- Link between shoulder and elbow of a desktop arm. It holds both joints' drives, on parallel axes 280 mm apart, facing the same way.
- Datum: z = 0 is the middle of both turning seams; angles at each axis count from the line toward the other.
- Each axis takes:
  - a gear ring Ø70, 5 mm deep against z = 31, with sixteen M3 screws on Ø62 and a 3 mm dowel at 11.25°;
  - a motor with a Ø52 nose, Ø74 shoulder at z = 39.5 and four M4 bolts on Ø84 at ±60° and ±120°;
  - a Ø94 flange turning from z = 1.5, and a Ø96 carrier under a cap at z = 131;
  - a long key to screws in the gear's rim, at 0° and 180° on Ø84.
- Four leads pass inside from one drive to the other.
- Peak 107 N m at each joint; knocks.
- Yearly need: 300. Tooling limit €5,000.

Parallel axes matter most here: an error between them moves the tool in every pose. Both barrels and the tube between them are therefore one piece, and both gear seats are bored in one set-up. Two barrels bonded to a tube would need a jig and add two joints.

Sand casting in A356 suits 300 a year within the tooling limit. The casting is aged to T6, because the M4 threads and screw seats are in its own metal.

The barrels are Ø102, and the tube is Ø100 with a 3.5 mm wall, centred at z = 65. Its section modulus is π × 48.25² × 3.5 = 25,600 mm³, so 107 N m gives 4 MPa. Its width follows the barrels and pays off in stiffness.

The tube's core stops short of each bulkhead, so the bulkheads stay whole all round. They are 5 mm thick under the gear screws. The room above them is open from end to end for the leads.

The part in CadQuery (millimetres):

```python
"""Upper arm."""

import math
import cadquery as cq

UPPER_ARM = 280
SEAM = 3
WALL = 3.5  # cast walls
STOCK = 1.5  # left on cast faces that are machined
GUSSET = 2
BOSS_GUSSET = 1
BREAK = 0.3  # broken edges
LEAD = 0.5  # lead-in of pilots and seats
CLEARANCE = {3: 3.4}
DOWEL = 3
DOWEL_TIGHT = 0.02
DOWEL_HOLE = DOWEL - DOWEL_TIGHT
MOUTH_DEPTH, CAP_MOUTH = 9, 19  # a barrel is bored so deep at the gear's end and at the cap's
FLANGE_T = 4  # output flange
GEAR_FACE = FLANGE_T - SEAM / 2
BULKHEAD_T = 5  # under the gear screws
GEAR_PILOT = 5
HEAD_ROOM = 3.5  # for the gear screws' heads
WEB_T = 6  # bulkhead outside the gear
SERVICE_HOLE = 4.5  # in the bulkhead, for a long key to the output screws
TIE, TIE_ANGLES = 4, (60, 120, 240, 300)  # tie bolts

# The large joint, and the levels along z that follow from its sizes
od, length, cap_h, cross, blend = 102, 148, 17, 65, 5
nose, service = 52, (0, 180)
gear_w, outer_pcd, ring_od, ring_pcd, ring_n = 28.5, 84, 70, 62, 16
stator_od = 70
neck_od = od - 2
end = length - cap_h
mouth = od - 6
inside_gussets = od / 2 - WALL - GUSSET - 1
gear_back = GEAR_FACE + gear_w
seat = gear_back + BULKHEAD_T + HEAD_ROOM
casing_od = stator_od + 4
tie_pcd = stator_od + 14


def section(*points):
    """Solid turned about z from a half section in the XZ plane, from (r, z) or (r, z, edge): an edge is a chamfer."""
    outline = []
    for i, (r, z, *edge) in enumerate(points):
        corner = cq.Vector(r, z)
        if edge:
            for beside in (points[i - 1], points[(i + 1) % len(points)]):
                along = (cq.Vector(*beside[:2]) - corner).normalized()
                p = corner + along * edge[0]
                outline.append((p.x, p.y))
        else:
            outline.append((r, z))
    return cq.Workplane("XZ").polyline(outline).close().revolve(360, (0, 0, 0), (0, 1, 0)).val()


def at_angles(pcd, angles):
    return [(pcd / 2 * math.cos(math.radians(a)), pcd / 2 * math.sin(math.radians(a))) for a in angles]


def on_circle(pcd, count, first=0):
    return at_angles(pcd, [first + k * 360 / count for k in range(count)])


def bores(at, places, z, d, depth):
    """Cylinders that reach down from z in the barrel at the given location."""
    return cq.Workplane(cq.Plane(at)).workplane(offset=z).pushPoints(places).circle(d / 2).extrude(-depth)


def barrel_room(past=0):
    """The cored room of a barrel, with the dished bulkhead between gear and motor and stock for the bored mouths."""
    inner, land, low, high = od / 2 - WALL, mouth / 2 - STOCK, SEAM / 2 + MOUTH_DEPTH + 3, end - CAP_MOUTH
    web, top, rim, under = seat - WEB_T, seat + STOCK, gear_back - GEAR_PILOT - STOCK, gear_back + BULKHEAD_T + STOCK
    boss, ring, hub, face = ring_od / 2 + 3, ring_od / 2 - STOCK, nose / 2 - STOCK, gear_back - STOCK
    return section((0, -past), (land, -past), (land, low - 2), (inner, low), (inner, web, GUSSET),
                   (boss + 0.5, web, BOSS_GUSSET), (boss, rim), (ring, rim), (ring, face, BOSS_GUSSET),
                   (hub, face), (hub, under), (ring, under, GUSSET), (ring, top), (inner, top, GUSSET),
                   (inner, high), (land, high + 2), (land, end + past), (0, end + past))


def clear_of_bulkhead():
    """Keeps the core of the upper arm's tube off the bulkhead."""
    web, top, within, radius = seat - WEB_T, seat + STOCK, inside_gussets, od / 2 - 1
    return section((0, 0), (within, 0), (within, web), (radius, web), (radius, top), (within, top), (within, end), (0, end))


def barrel_seats():
    """What is bored away in a barrel: from the gear's end, and from the cap's end."""
    start, bore, rim = SEAM / 2, mouth / 2, gear_back - GEAR_PILOT
    pilot, heads, under = ring_od / 2, ring_od / 2 + 0.5, gear_back + BULKHEAD_T
    return [section((0, start), (bore + LEAD, start), (bore, start + LEAD), (bore, start + MOUTH_DEPTH), (0, start + MOUTH_DEPTH)),
            section((0, rim - 2), (pilot + 3.3, rim - 2), (pilot + 3.3, rim), (pilot + BREAK, rim), (pilot, rim + BREAK), (pilot, gear_back),
                    (nose / 2, gear_back), (nose / 2, under), (heads, under), (heads, seat), (casing_od / 2 + 1, seat),
                    (casing_od / 2 + 1, seat + 2), (0, seat + 2)),
            section((0, end - CAP_MOUTH), (bore, end - CAP_MOUTH), (bore, end - LEAD), (bore + LEAD, end), (0, end))]


def machine_barrel(part, at):
    for bored in barrel_seats():
        part = part.cut(bored.moved(at))
    under, top = gear_back + BULKHEAD_T, seat + STOCK
    return (
        part
        .cut(bores(at, on_circle(ring_pcd, ring_n), under, CLEARANCE[3], BULKHEAD_T))
        .cut(bores(at, at_angles(ring_pcd, [180 / ring_n]), under, DOWEL_HOLE, BULKHEAD_T))
        .cut(bores(at, at_angles(tie_pcd, TIE_ANGLES), top, TIE, WEB_T + STOCK))
        .cut(bores(at, at_angles(outer_pcd, service), top, SERVICE_HOLE, WEB_T + STOCK))
    )


ELBOW_BARREL = cq.Location((UPPER_ARM, 0, 0), (0, 0, 1), 180)
ARM_BARRELS = cq.Location((0, 0, 0)), ELBOW_BARREL


def tube(radius):
    """Cylinder between the axes of the two barrels."""
    across = cq.Plane(origin=(0, 0, cross), xDir=(0, 0, -1), normal=(1, 0, 0))
    return cq.Workplane(across).circle(radius).extrude(UPPER_ARM)


def upper_arm_skin():
    barrel = cq.Workplane("XY", origin=(0, 0, SEAM / 2)).circle(od / 2).extrude(end - SEAM / 2)
    return (
        barrel.rotate((0, 0, 0), (0, 0, 1), 180)
        .union(barrel.translate((UPPER_ARM, 0, 0)))
        .union(tube(neck_od / 2))
        .edges().filter(lambda e: e.geomType() not in ("LINE", "CIRCLE"))
        .fillet(blend)
    )


def upper_arm_core(past=1):
    core = tube(neck_od / 2 - WALL)
    for at in ARM_BARRELS:
        core = core.cut(clear_of_bulkhead().moved(at)).union(barrel_room(past).moved(at))
    return core


arm = upper_arm_skin().cut(upper_arm_core())
for at in ARM_BARRELS:
    arm = machine_barrel(arm, at)

result = arm
```
